We need the side walls for a breaker's arc chute, two per chute and three chutes, so 600,000 a year. Each wall insulates, stands in the arc's heat for some milliseconds and carries one side of eight steel plates.

Datum is the middle of the wall's foot. The plates are 1.2 mm thick, at heights 8, 12, 16 and so on up to 36 mm. Each has two tabs, 2.9 mm wide, that pass through the wall and are flattened outside to 4 mm. In the first row the tabs are centred at x = -7.1 and 1.9, in the second at 7.1 and -1.9, and so on alternately. The foot stands in a pocket 23.9 mm long, with 1.15 mm between the plates' edges and its side. Higher up there is room for the flattened tabs, and the ceiling is at 41.2 mm.

The wall is flat, insulating and pierced, so I cut it from vulcanised fibre sheet on a steel-rule die. Fibre chars rather than melting in an arc, and it is tough enough to have the tabs staked over it.

A 1 mm sheet leaves 0.15 mm beside the pocket. The outline is 23.6 x 41 mm with 1 mm corners, loose enough to drop in and close enough not to rattle far.

All 16 holes are round, 3.2 mm across. A tab of 2.9 x 1.2 mm has a diagonal of 3.14 mm, so it just passes, and a round punch is simpler than a narrow slot in this kind of die. The flattened tab, at 4 mm, cannot pull back through. The alternating positions leave at least 2.3 mm between holes, and the outer holes are 3.1 mm from the edge.

CAD program (CadQuery, mm):

```python
"""Chute cheek."""

import cadquery as cq

CHUTE_L = 23.6
CHUTE_H = 41
CHEEK_T = 1
PLATES = 8
PLATE_PITCH = 4
PLATE_Z = 8
TABS = (-7.1, 1.9)
TAB_HOLE = 3.2
CHEEK_HOLES = [(x * (-1) ** k, PLATE_Z + k * PLATE_PITCH) for k in range(PLATES) for x in TABS]

result = (
    cq.Workplane("XZ")
    .box(CHUTE_L, CHUTE_H, CHEEK_T, centered=(True, False, True))
    .edges("|Y")
    .fillet(1)
    .faces("<Y")
    .workplane(origin=(0, 0, 0))
    .pushPoints(CHEEK_HOLES)
    .hole(TAB_HOLE)
)
```
